In a robot's base joint a motor pinion turns the hollow input of a reducer through this gear, which must give 74 to 22 and let a fixed Ø50 cable tube pass through its middle. Heights are from the input's flange face: that flange is Ø104, with a Ø60 bore and six M6 threads on an 86 mm circle; the pinion, module 2 with 22 teeth, runs 96 mm off the axis from 3.5 to 21; and a ball bearing of 60 mm bore and 10 mm width steadies the far end from 25 to 35. The gear passes 67 N m at peak and turns at up to 880 rpm in grease; tooth play shows at the tool, so it may thin its teeth by only 0.1 mm, and 300 a year are needed.

The pinion fixes module 2 and 74 teeth. At 74 mm pitch radius the peak force is 67/0.074 = 900 N, which bends a 16 mm wide tooth with about 900/(16 × 2 × 0.4) = 70 MPa. That is light. The flanks are the tighter limit: I estimate 460 MPa at the reducer's rated torque and 730 at peak. Tempered 42CrMo4 should carry that, with its life to be tested, and needs no quench that would distort the teeth. The blank is turned, the teeth are hobbed to size, and the journals are ground.

The teeth run from 4 to 20, inside the pinion's width. Below them a Ø59.98 spigot, 3 mm long, centres the gear in the input. Above them a Ø65 neck ends in a shoulder at 25, and a Ø60.02 journal takes the bearing with a light press.

The Ø53 bore clears the fixed tube by 1.5 mm all round. Six M6 screws sit in Ø11 counterbores, with 12 mm of metal under their heads. They need 67/(6 × 0.043 × 0.15) = 1.7 kN each to drive by friction.

CAD program (FreeCAD, mm):

```python
"""Centre gear."""

import math

import FreeCAD as App
import Part
from FreeCAD import Vector

CLEAR = {3: 3.4, 4: 4.5, 5: 5.5, 6: 6.6, 8: 9, 10: 11, 12: 13, 16: 18}
SINK = {3: 6.5, 4: 8, 5: 10, 6: 11, 8: 15, 10: 17, 12: 19}  # counterbores
SLIP = 0.02
PRESS = 0.02


def polar(r, angle, centre=(0, 0)):
    return centre[0] + r * math.cos(math.radians(angle)), centre[1] + r * math.sin(math.radians(angle))


def ring(d, count, first=0, centre=(0, 0)):
    return [polar(d / 2, first + 360 * k / count, centre) for k in range(count)]


def stepped(start, steps, edge=0.5, bore=False):
    """A lathe contour [(radius, z), ...] from steps (diameter, end), with its outside corners broken."""
    out, sign = [], -1 if bore else 1
    sizes = [-math.inf, *(sign * d / 2 for d, _ in steps), -math.inf]
    for k, (d, end) in enumerate(steps):
        first, last = (min(edge, max(sizes[k + 1] - other, 0) / 2, (end - start) / 3) for other in (sizes[k], sizes[k + 2]))
        out += [(d / 2 - sign * first, start), (d / 2, start + first)][not first:] + [(d / 2, end - last), (d / 2 - sign * last, end)][:2 if last else 1]
        start = end
    return out


def half_section(start, outside, inside):
    """The sketch of a turned piece, in the XZ plane."""
    points = [*stepped(start, outside), *stepped(start, inside, bore=True)[::-1]]
    return Part.Face(Part.makePolygon([Vector(r, 0, z) for r, z in [*points, points[0]]]))


J1_SPIGOT = (205, 24)  # diameter, depth
J1_OUTPUT = (176, 48)  # diameter, height
J1_INPUT = (104, 9, 86, 60)  # flange of the hollow input: diameter, height, screw circle, pilot
BACKLASH = 0.1
J1_SEAT = 60  # the J1 carrier stands here
J1_CASE_Z = J1_SEAT + J1_OUTPUT[1]
GEAR_ROOF = 166
J1_MODULE = 2
J1_GEAR_TEETH = 74
J1_BEARING = (60, 78, 10)
J1_INPUT_END = -J1_SPIGOT[1] - J1_INPUT[1]
J1_INPUT_HOLES = ring(J1_INPUT[2], 6)


def flank(module, teeth, backlash):
    """(radius, angle from the tooth's middle) along a 20 degree involute, from root to tip."""
    pitch, pressure = module * teeth / 2, math.radians(20)
    base, root = pitch * math.cos(pressure), pitch - 1.25 * module
    half = (math.pi * module / 2 - backlash) / (2 * pitch) + math.tan(pressure) - pressure
    start = max(base, root + 0.25 * module)
    radii = [start + (pitch + module - start) * k / 5 for k in range(6)]
    points = [(r, half - math.tan(math.acos(base / r)) + math.acos(base / r)) for r in radii]
    return [(r, math.degrees(a)) for r, a in [(root, points[0][1] + 0.15 * module / root), *points]]


def line(a, b):
    return Part.LineSegment(a, b).toShape()


def spline(points):
    curve = Part.BSplineCurve()
    curve.interpolate(points)
    return curve.toShape()


def gear_outline(module, teeth, z):
    """A tooth lies on +x."""
    edges, points = [], flank(module, teeth, BACKLASH)
    for k in range(teeth):
        rise, fall, next_rise = ([Vector(*polar(r, 360 * (k + step) / teeth + way * a), z) for r, a in points] for step, way in ((0, -1), (0, 1), (1, -1)))
        edges += [line(rise[0], rise[1]), spline(rise[1:]), line(rise[-1], fall[-1]), spline(fall[:0:-1]), line(fall[1], fall[0]), line(fall[0], next_rise[0])]
    return Part.Face(Part.Wire(edges))


GEAR_TEETH_Z = (4, 20)
GEAR_Z = J1_CASE_Z - J1_INPUT_END
GEAR_START = -3
GEAR_OUTSIDE = [
    (J1_INPUT[3] - SLIP, 0),
    (J1_INPUT[0], GEAR_TEETH_Z[0]),
    (J1_MODULE * (J1_GEAR_TEETH + 2), GEAR_TEETH_Z[1]),
    (65, GEAR_ROOF - GEAR_Z),
    (J1_BEARING[0] + PRESS, GEAR_ROOF - GEAR_Z + J1_BEARING[2]),
]
GEAR_INSIDE = [(53, GEAR_ROOF - GEAR_Z + J1_BEARING[2])]
GEAR_GRIP = 12


def tooth_spaces(teeth, z0, z1):
    height = z1 - z0 + 1
    rim = Part.makeCylinder(J1_MODULE * (teeth + 4) / 2, height, Vector(0, 0, z0 - 0.5))
    return rim.cut(gear_outline(J1_MODULE, teeth, z0 - 0.5).extrude(Vector(0, 0, height)))


gear = half_section(GEAR_START, GEAR_OUTSIDE, GEAR_INSIDE).revolve(Vector(0, 0, 0), Vector(0, 0, 1), 360)
gear = gear.cut(tooth_spaces(J1_GEAR_TEETH, *GEAR_TEETH_Z))

# screws
for x, y in J1_INPUT_HOLES:
    gear = gear.cut(Part.makeCylinder(CLEAR[6] / 2, GEAR_GRIP + 2, Vector(x, y, -1)))
    gear = gear.cut(Part.makeCylinder(SINK[6] / 2, GEAR_TEETH_Z[1] - GEAR_GRIP + 1, Vector(x, y, GEAR_GRIP)))

result = gear.removeSplitter()
Part.show(result)
```
